A quadcopter's lower body, closed by an upper one, carries arms, battery and cameras. Sizes in mm; ground z = 0, middle x = 0, nose toward −y.
- Four arms turn about vertical axes at x ±33.3, y ±27.5. Their roots are 12.8 across and 9.5 high, with undersides at z 26.1 (front) and 8.8 (rear). Bores are 5.6 at the top, with 0.6° draft.
- Arms open to 39° from crosswise and fold 129° inward. An open arm's heel presses 82 N on a stop 8 from its axis.
- A battery 29 wide slides in from behind, underside at z 11.5. Its latch hooks at y 27.3, below z 8.2.
- The battery's tunnel stands at z 12 on x ±17.9, y −34 and 33.
- The nose camera tilts about y −64.2, z 26, on 5.0 rubber rings at x ±14.5.
- A 1.2 W video module, 21 x 38, lies at z 8.6 and needs air.
- A steel detent spring holds each arm open or folded. It is a strip 0.25 thick, 16 long and 8.5 high, on edge, with its back 9.0 inward of the arm's axis.
- A second camera, 7.6 square, looks down at y 33 and rests at z 3.5.
- Two rubber pads, 4.6 across, 13 from nose to tail and 2.5 thick, stand on the ground at x ±13, y −32.
- The upper body's 3.4 spigots reach 3.5 down into the arms' posts, and 1.7 screws hold them from below.
- 100,000 a year.

Many neighbours in one piece, and 100,000 a year, call for an injection moulding. ABS is tough enough for the hinges, and the general wall is 1.2 mm.

The shell ends 0.1 mm above each arm's root, so its edge steps down from z 35.7 in front to 18.4 behind. The arms can then be dropped onto their posts from above. Each post is 5.4 mm at its top and has the same draft as the arm's bore, which keeps the play at 0.2 mm over the full height.

The 82 N stop would bend if it stood alone. A rib under the arm ties its block to the post, and a 2.6 mm tenon on top lets the upper body hold its head.

Two rails carry the battery, and a cross rib catches its latch. The camera's bearings are 4.6 mm slots, open upward, which squeeze the rubber rings by 0.4 mm. Eight belly grooves, 1.3 mm wide, are cut through under the video module to let air in.

The part in CadQuery (millimetres):

```python
"""Bottom shell."""

import math
import cadquery as cq

WALL = 1.2
RIB = 1.1
DRAFT = 1.0  # degrees, outer walls
RIB_DRAFT = 0.6  # degrees, ribs, bosses and cored holes
SHUT_DRAFT = 3  # degrees, edges of the arms' windows, along which the mould shuts
BELLY, FLOOR = 2.0, 3.5
SEAM = {"front": 35.7, "rear": 18.4}  # where the shells meet
SEAM_STEP = (-13.5, -12)  # y at the top and at the foot of the seam's step
BODY_END = 47.15
PLAN = [(0, -71.8), (21, -69.8), (25.3, -37), (25.8, -20), (19, -9), (17.5, 50), (12, 60)]  # left half, at the front seam
HULL = {  # left half of the bottom shell's outline at each height
    BELLY: [(0, -39.6), (15.5, -39.3), (15.8, -30), (15.9, -20), (16, -14), (16, 39), (16, 44), (16, 55)],
    10: [(0, -62.4), (17.8, -61.7), (22, -35), (22, -20), (21.5, -14.5), (21.2, 40.5), (17, 45), (16.9, 55)],
    13.5: [(0, -67.8), (18.9, -66.7), (23, -36), (22.9, -20), (21.9, -14.6), (21.4, 40.8), (17.4, 45.2), (17.3, 55)],
    19: [(0, -70.5), (19.9, -69), (23.9, -37), (23.8, -20), (22.3, -14.8), (21.6, 41), (17.9, 45.4), (17.7, 55)],
    25: [(0, -71.4), (20.5, -69.5), (24.6, -37), (24.7, -20), (22.4, -14.8), (21.8, 41.2), (18.1, 45.6), (17.9, 55)],
    SEAM["front"]: [*PLAN[:4], (22.6, -14.8), (22, 41.4), (18.3, 45.8), (18.1, 55)],
}
HULL_ROUND = [9, 7, 8, 1.5, 1.2, 1.5, 1, 1]
CHEEK, CHEEK_Z = [(-57, 22.1), (-53, 21.2), (-36, 22.2), (-20, 22.2), (-13, 22.6)], (9, 19.5)  # hollow under each front lug: y, x of its foot; z from, to
KEEL = (21.2, 14.8, 37.2)  # flat of the belly between the rear lugs: half width, y from, y to
GROOVES, GROOVE_PITCH, GROOVE_W, GROOVE_DEEP, GROOVE_Y = 8, 2.7, 1.3, 0.9, (-42, 22)
GROOVE_RUN_OUT = 6
LOUVRE_L, LOUVRE_PITCH = 12.5, 14.5  # under the video module the grooves are open
VENT_Y, VENT_L = 25, 4.6
FLOW_Y, FLOW_OVAL, FLOW_HOLE = 33, (13.6, 6.4), 3.0
PAD_AT, PAD_SIZE, PAD_T = (13, -32), (13, 4.6), 2.5
PIVOT_X, PIVOT_Y = 33.3, {"front": -27.5, "rear": 27.5}
ARM_OPEN = 39
ARM_HALF = 6.4
ARM_SIDE = 9.5
ARM_Z = {end: z - ARM_SIDE - 0.1 for end, z in SEAM.items()}  # the arms' undersides
LUG_TIP, LUG_HALF, LUG_FLARE = 6.7, 5.0, 0.31
LUG_ROOT = {"front": -12.5, "rear": -18}
LUG_TOP = {"front": (42.6, -0.2), "rear": (24.8, -0.02)}  # z over the pivot, rise per mm outward
LUG_FOOT = {"front": (22.9, 0.04), "rear": (5.2, 0.11)}
POST_D = 5.4
POST_SHOULDER = 7.2
SPIGOT_D, SPIGOT_L, SPIGOT_PLAY = 3.4, 3.5, 0.1  # the top shell's spigot enters the post and takes the screw
HEEL_R = 9.2
FOLD_STOP = 8.6  # how far along the folded arm the lug's wall bears on it
TENON_AT, TENON_D, TENON_L = (-6.5, -5.2), 2.6, 2.2  # the top shell holds the head of the stop block
LEAF_T = 0.25
LEAF_HALF = 8
LEAF_R = 1.2
LEAF_BEND = 45
LEAF_FLANK = 3.4
LEAF_Z, LEAF_SEAT, NOTCH_DEEP, LEAF_PRELOAD = 0.8, 7, 0.3, 0.4  # the detent spring's ends slide in their slots
LEAF_END_PLAY = (0.15, 0.45)  # it spreads by 0.45 as it is pressed; the close end holds the arm on its open stop
LEAF_MID = LEAF_R + LEAF_T / 2
LEAF_NOSE = 2 * LEAF_MID * (1 - math.cos(math.radians(LEAF_BEND))) + LEAF_FLANK * math.sin(math.radians(LEAF_BEND))
LEAF_BACK = -(ARM_HALF - 0.1 - NOTCH_DEEP - LEAF_PRELOAD) - LEAF_NOSE - LEAF_T  # its back, from the pivot
RING_PLAY = 0.3  # round the arm's root, which bears on its post alone
CAMERA_Y, CAMERA_Z = -64.2, 26  # its tilt axis
TRUNNION_END = 16.2
FIN_X = (-7.5, -3)
FIN_T = 1.8
FLEX_X = 2.5
FLEX_W = 8
NOTCH = [(0, 13.8, -39.5), (18, 13.55, -51.7), (40, 13.25, -52.5)]  # z, half width, y of its back wall
ORING_X = 14.5
ORING_SEAT = 4.6
PACK_Z = (11.5, 27.5)
PACK_FRONT = -35
MOUTH_LEAD = (4, 2)
TONGUE_HALF = 7.3
TONGUE_Y = 41.3
CATCH_Y = (27.3, 28.7)
CATCH_Z = 8.2
RAIL_X = 12.3
SHELL_PEGS = [(19, 0, SEAM["rear"], 5), (18.9, 11, SEAM["rear"], 5), (20.4, -50, SEAM["front"], 14)]  # locate the top shell: x, y, z of the seam and of the foot
TUNNEL_Y = (-45, 42)
TUNNEL_FOOT = 12
TUNNEL_SCREWS = [(side * 17.9, y) for y in (-34, 33) for side in (1, -1)]
WIFI_Y = 0
WIFI_Z = 8.6
WIFI_HOLES = [(7.5, -16), (-7.5, 16)]
BOSS_D = 3.4
PILOT = 1.1
LUG_CLEAR = 1.9
LUG_HEAD_ROOM = 3.4


def tan(degrees):
    return math.tan(math.radians(degrees))


def whole(half):
    """A symmetric outline, anticlockwise, from its left half."""
    return [*half, *[(-x, y) for x, y in reversed(half) if x]]


def shrunk(points, by):
    """An anticlockwise polygon with each side moved inward."""
    corners, out = [cq.Vector(*p) for p in points], []
    for before, p, after in zip(corners[-1:] + corners, corners, corners[1:] + corners):
        a, b = (cq.Vector(0, 0, 1).cross(v.normalized()) for v in (p - before, after - p))
        q = p + (a + b) * (by / (1 + a.dot(b)))
        out.append((q.x, q.y))
    return out


def outline(points, rounds=None):
    """A closed wire through corners in space, each blended over its length in rounds."""
    corners = [cq.Vector(*p) for p in points]
    if rounds is None:
        return cq.Wire.makePolygon(corners, close=True)
    blends = []
    for before, p, after, length in zip(corners[-1:] + corners, corners, corners[1:] + corners, rounds):
        start, end = (p + (q - p).normalized() * min(length, 0.45 * (q - p).Length) for q in (before, after))
        blends.append([start, p, end])
    edges = []
    for blend, following in zip(blends, blends[1:] + blends):
        edges += [cq.Edge.makeBezier(blend), cq.Edge.makeLine(blend[2], following[0])]
    return cq.Wire.assembleEdges(edges)


def skin(wires):
    return cq.Workplane(obj=cq.Solid.makeLoft(wires, True))


def prism(points, root, tip, draft=RIB_DRAFT):
    """A drafted prism that has this outline at its tip and grows toward its root."""
    return skin([outline([(*p, z) for p in shrunk(points, -abs(z - tip) * tan(draft))]) for z in (root, tip)])


def rib(x0, x1, y0, y1, root, tip, draft=RIB_DRAFT):
    (x0, x1), (y0, y1) = sorted((x0, x1)), sorted((y0, y1))
    return prism([(x0, y0), (x1, y0), (x1, y1), (x0, y1)], root, tip, draft)


def peg(x, y, d, root, tip, draft=RIB_DRAFT):
    """A drafted boss or cored hole, d across at its tip."""
    height = abs(tip - root)
    return cq.Workplane(obj=cq.Solid.makeCone(d / 2 + height * tan(draft), d / 2, height, cq.Vector(x, y, root), cq.Vector(0, 0, tip - root)))


def pilot(x, y, mouth, end):
    """A drafted hole for a small screw, which has its size at half its depth."""
    return peg(x, y, PILOT - abs(end - mouth) * tan(RIB_DRAFT), mouth, end)


def spigot(x, y, d, root, tip, lead=0.4):
    """A drafted post with a lead-in."""
    shoulder = tip - math.copysign(lead, tip - root)
    return peg(x, y, d, root, shoulder).union(peg(x, y, d - 2 * lead, shoulder, tip, 45))


def across(profile, half):
    """A (y, z) profile drawn out across the aircraft."""
    return cq.Workplane("YZ", origin=(-half, 0, 0)).polyline(profile).close().extrude(2 * half)


def together(*shapes):
    """Several features on one stack."""
    return cq.Workplane().newObject([solid for shape in shapes for solid in shape.vals()])


def both(*shapes):
    """Features of the left side, and their twins on the right."""
    left = together(*shapes)
    return together(left, left.mirror("YZ"))


def at_hinge(end, shape):
    """From a hinge's own frame (x outward, y the way the arm folds) to the body's left side."""
    return (shape if end == "front" else shape.mirror("XZ")).translate((PIVOT_X, PIVOT_Y[end], 0))


def at_open_arm(end, shape):
    """From the open arm's frame (x toward the rotor) to the body's left side."""
    return at_hinge(end, shape.rotate((0, 0, 0), (0, 0, 1), -ARM_OPEN))


def seam_line():
    """The parting of the shells from the side, nose to tail."""
    return [(-110, SEAM["front"]), (SEAM_STEP[0], SEAM["front"]), (SEAM_STEP[1], SEAM["rear"]), (opening_y(SEAM["rear"]), SEAM["rear"])]


def opening_y(z):
    return BODY_END + (z - BELLY) * tan(RIB_DRAFT)


def under_seam(half=70):
    return across([*seam_line(), (opening_y(-30), -30), (-110, -30)], half)


def lug(end, upper, inset=0):
    """Half of a hinge lug, from the seam up or down."""
    root, (height, rise), way = LUG_ROOT[end] - 2 * inset, (LUG_TOP if upper else LUG_FOOT)[end], 1 if upper else -1
    wide = LUG_HALF + (LUG_TIP - root) * LUG_FLARE
    plan = [(root, -wide), (LUG_TIP, -LUG_HALF), (LUG_TIP, LUG_HALF), (root, wide)]
    lean, start = abs(height - SEAM[end]) * tan(DRAFT), SEAM[end] - way * (0.5 + inset)
    wires = [outline([(x, y, start) for x, y in shrunk(plan, inset)], [1.2] * 4)]
    for more, short in ((0, 0.5), (0.5, 0)):  # wall, then the broken edge
        wires.append(outline([(x, y, height + rise * x - way * (inset + short)) for x, y in shrunk(plan, inset + lean + more)], [1.2] * 4))
    return at_hinge(end, skin(wires))


def camera_notch(grown=0):
    return skin([outline([(x, y, z) for x, y in shrunk([(-half, -85), (half, -85), (half, back), (-half, back)], -grown * (1.6 if z < BELLY else 1))]) for z, half, back in NOTCH])


def cheek(inset=0):
    """What is cut from the side of the nose, under a front lug."""
    low, high = CHEEK_Z[0] - inset, CHEEK_Z[1] + 0.4 * inset
    return skin([outline([(x - inset, y, low), (x - inset + 0.3, y, high), (x - inset + 6.3, y, high + 6), (32, y, high + 6), (32, y, low)]) for y, x in CHEEK])


def bottom_skin(inset=0):
    rounds = [*HULL_ROUND, *HULL_ROUND[:0:-1]]
    lifts, shares = (1.25, 0.75, 0.4, 0.2, 0, 1), (0.5, 0.9, 1, 1, 1, 1)  # keep the wall even on the slopes
    half, front, rear = KEEL
    hull = skin([outline([(x, y, z + inset * lift) for x, y in shrunk(whole(plan), inset * share)], rounds) for (z, plan), lift, share in zip(HULL.items(), lifts, shares)])
    return (
        hull.cut(both(cheek(inset)))
        .union(rib(-half + inset, half - inset, front + inset, rear - inset, 12, BELLY + inset * lifts[0], DRAFT))
        .union(both(lug("front", False, inset), lug("rear", False, inset)))
        .cut(camera_notch(inset))
    )


def arm_swing(end):
    """The room that an arm and its heel sweep between the lugs. Its two sides are the stops, open and folded."""
    half, reach, top, floor = ARM_HALF + 0.02, HEEL_R + 0.4, SEAM[end] + 1, ARM_Z[end] - 0.1
    folded, opened = [], []
    for z in (floor, top):  # the open stop has no draft and the folded one little; beyond them the window's edges lean
        little, out = ((z - floor) * tan(draft) for draft in (RIB_DRAFT, SHUT_DRAFT))
        folded.append(outline([(x, y, z) for x, y in ((-half - little, 0), (13 + out, 0), (13 + out, 13 + out), (-half - 0.1 - out, 13 + out),
                                                      (-half - 0.1 - out, FOLD_STOP + 0.1), (-half - little, FOLD_STOP + little - out))]))
        opened.append(outline([(x, y, z) for x, y in ((-0.02, 6 + out), (-0.02, 0.4 - reach - out), (0.4, -reach - out), (20 + out, -reach - out), (20 + out, 6 + out))]))
    ring = peg(0, 0, 2 * (ARM_HALF + RING_PLAY), top, floor)
    return at_hinge(end, skin(folded).union(ring)).union(at_open_arm(end, skin(opened)))


def stop_block(end):
    """Takes the thrust of the arm's heel, and is tied under the arm to the post."""
    foot, top, face = LUG_FOOT[end][0] - 2, SEAM[end] + 2, LEAF_BACK + LEAF_T + 0.4
    block = at_hinge(end, prism([(face, -4.6), (face, -11), (-4.5, -11), (-4.5, -5.9), (-3.8, -5), (-5.8, -3), (face + 1.6, -3)], foot, top))
    ties = together(rib(-2.2, 0.4, -8, 0, foot, ARM_Z[end]), rib(0, 9, -RIB / 2, RIB / 2, foot, ARM_Z[end]))
    return block.union(at_open_arm(end, ties))


def leaf_slot(end):
    """Takes both ends of a detent spring, and is flared at the top."""
    size, lead = (LEAF_BACK, LEAF_BACK + LEAF_T + 0.3, -LEAF_HALF - LEAF_END_PLAY[0], LEAF_HALF + LEAF_END_PLAY[1]), SEAM[end] - 0.6
    return at_hinge(end, rib(*size, SEAM[end] + 1, ARM_Z[end] + LEAF_Z).union(rib(*size, SEAM[end] + 0.2, lead, 30)))


def trunnion_slot():
    """The camera's bearing in the left wall of its notch, open upward."""
    radius, top = ORING_SEAT / 2, SEAM["front"] + 1
    return (
        cq.Workplane("YZ", origin=(12, 0, 0))
        .moveTo(CAMERA_Y - radius, CAMERA_Z)
        .threePointArc((CAMERA_Y, CAMERA_Z - radius), (CAMERA_Y + radius, CAMERA_Z))
        .lineTo(CAMERA_Y + radius + 0.6, top)
        .lineTo(CAMERA_Y - radius - 0.6, top)
        .close()
        .extrude(6)
        .intersect(rib(12.9, TRUNNION_END + 0.2, CAMERA_Y - 4, CAMERA_Y + 4, top, CAMERA_Z - 4, 3))
    )


def flex_slot():
    """Passes the camera's flex; its floor is the camera's level stop."""
    return rib(FIN_X[0] - 0.8, FLEX_X + FLEX_W / 2 + 0.8, -54, -48, SEAM["front"] + 1, CAMERA_Z - FIN_T / 2 - 0.05, 3)


def lug_screw_room(end):
    return peg(PIVOT_X, PIVOT_Y[end], LUG_HEAD_ROOM, LUG_FOOT[end][0] - 1, ARM_Z[end] - WALL)


def grooves():
    """The belly's cooling grooves, which run out toward the tail."""
    front, rear = GROOVE_Y
    deep, through = BELLY + GROOVE_DEEP, FLOOR + 1
    profile = [(front, 0), (rear, 0), (rear, BELLY + 0.1), (rear - GROOVE_RUN_OUT, deep)]
    for middle in (WIFI_Y + LOUVRE_PITCH / 2, WIFI_Y - LOUVRE_PITCH / 2):
        profile += [(middle + LOUVRE_L / 2, deep), (middle + LOUVRE_L / 2 - 0.1, through), (middle - LOUVRE_L / 2 + 0.1, through), (middle - LOUVRE_L / 2, deep)]
    return (
        cq.Workplane("XY", origin=(0, (front + rear) / 2, BELLY - 1))
        .rarray(GROOVE_PITCH, 1, GROOVES, 1)
        .slot2D(rear - front, GROOVE_W + 0.1, 90)
        .extrude(through - BELLY + 1, taper=2)
        .intersect(across([*profile, (front, deep)], GROOVES * GROOVE_PITCH / 2))
    )


def make_bottom_shell():
    mouth, track = TUNNEL_Y[1] + MOUTH_LEAD[0], PACK_Z[0] - 0.1
    rail = rib(RAIL_X - WALL / 2, RAIL_X + WALL / 2, PACK_FRONT, mouth, 0, track).cut(
        across([(TUNNEL_Y[1], track), (mouth + MOUTH_LEAD[0], track - 2 * MOUTH_LEAD[1]), (mouth + MOUTH_LEAD[0], track)], 20))

    # the hollow, less all that stands in it
    room = bottom_skin(WALL)
    room = room.cut(together(
        rib(-11.2, 11.2, -45, GROOVE_Y[1] + 0.6, 0, FLOOR + 0.5),  # backs the grooves
        both(rib(10, PAD_AT[0] + 3, PAD_AT[1] - 8, PAD_AT[1] + 8, 0, FLOOR + 0.5)),  # and the pads' seats
        both(rail),
        rib(-3, 3, *CATCH_Y, 0, CATCH_Z),  # the latch's catch
        both(rib(3.95, 3.95 + WALL, FLOW_Y - 3, FLOW_Y + 3, 0, FLOOR + 2.5)),  # locate the flow camera
        both(rib(13, ORING_X + 0.8, PLAN[0][1], CAMERA_Y + 4.1, 5, 40)),  # camera bearings, joined to the nose
    ))
    room = room.cut(together(*[peg(x, WIFI_Y + y, BOSS_D, 0, WIFI_Z) for x, y in WIFI_HOLES], *[peg(x, y, BOSS_D, 0, TUNNEL_FOOT) for x, y in TUNNEL_SCREWS]))
    room = room.cut(together(*[rib(x, math.copysign(21.5, x), y - WALL / 2, y + WALL / 2, 0, TUNNEL_FOOT - 1) for x, y in TUNNEL_SCREWS]))
    room = room.cut(both(*[at_hinge(end, rib(LEAF_BACK - WALL, -ARM_HALF + 0.5, side * LEAF_SEAT, side * 11, LUG_FOOT[end][0] - 2, SEAM[end] + 2))
                           for end in SEAM for side in (1, -1)]))  # seats of the detent springs
    room = room.cut(both(*[stop_block(end) for end in SEAM]))

    shell = bottom_skin().intersect(under_seam()).cut(room)
    mid_wall = bottom_skin(WALL / 2)
    shell = shell.union(both(
        *[rib(x - 0.1, x + 3, y - 0.7, y + 0.7, foot, z).intersect(mid_wall) for x, y, z, foot in SHELL_PEGS]))
    shell = shell.cut(both(
        *[rib(x, x + 1.7, y - WALL / 2, y + WALL / 2, z - 1, z + 2) for x, y, z, _ in SHELL_PEGS])) if False else shell.union(both(
        *[rib(x, x + 1.7, y - WALL / 2, y + WALL / 2, z - 1, z + 2) for x, y, z, _ in SHELL_PEGS]))
    shell = shell.cut(both(*[arm_swing(end) for end in SEAM]))
    for end in SEAM:  # hinge posts
        x, y, socket = PIVOT_X, PIVOT_Y[end], SEAM[end] - SPIGOT_L - 0.3
        post = peg(x, y, POST_SHOULDER, LUG_FOOT[end][0] + 0.8, ARM_Z[end] - 0.1).union(spigot(x, y, POST_D, ARM_Z[end] - 1, SEAM[end], 0.3))
        tenon = at_hinge(end, spigot(*TENON_AT, TENON_D, SEAM[end] - 1, SEAM[end] + TENON_L))
        bore = (
            lug_screw_room(end)
            .union(peg(x, y, LUG_CLEAR, SEAM[end], ARM_Z[end] - 2))
            .union(peg(x, y, SPIGOT_D + SPIGOT_PLAY, SEAM[end] + 1, socket))
        )
        shell = shell.union(both(post)).union(both(tenon)).cut(both(bore))
    shell = shell.cut(together(both(*[leaf_slot(end) for end in SEAM], trunnion_slot()), flex_slot(), grooves()))
    shell = shell.cut(together(*[pilot(x, WIFI_Y + y, WIFI_Z, WIFI_Z - 4.7) for x, y in WIFI_HOLES], *[pilot(x, y, TUNNEL_FOOT, TUNNEL_FOOT - 4.3) for x, y in TUNNEL_SCREWS]))

    # vents, the flow camera's eye, the gap for the battery's tongue
    vents = cq.Workplane("XY", origin=(0, VENT_Y, BELLY)).rarray(3 * GROOVE_PITCH, 1, 2, 1).rect(GROOVE_W, VENT_L).extrude(3)
    eye = cq.Workplane("XY", origin=(0, FLOW_Y, BELLY)).circle(FLOW_HOLE / 2).extrude(3)
    gap = cq.Workplane("XY", origin=(0, TONGUE_Y - 0.4 + 6, BELLY)).rect(2 * TONGUE_HALF + 0.6, 12).extrude(3).edges("|Z").fillet(1.5)
    shell = shell.cut(together(vents, eye, gap))
    # oval round the eye
    shell = shell.cut(cq.Workplane("XY", origin=(0, FLOW_Y, BELLY)).slot2D(*FLOW_OVAL).extrude(FLOOR - BELLY - WALL, taper=5))
    # seats of the pads
    seats = (
        cq.Workplane("XY", origin=(0, 0, BELLY))
        .pushPoints([PAD_AT, (-PAD_AT[0], PAD_AT[1])])
        .slot2D(PAD_SIZE[0] + 0.3, PAD_SIZE[1] + 0.3, 90)
        .extrude(PAD_T - BELLY, taper=5)
    )
    return shell.cut(seats)


result = make_bottom_shell()
```
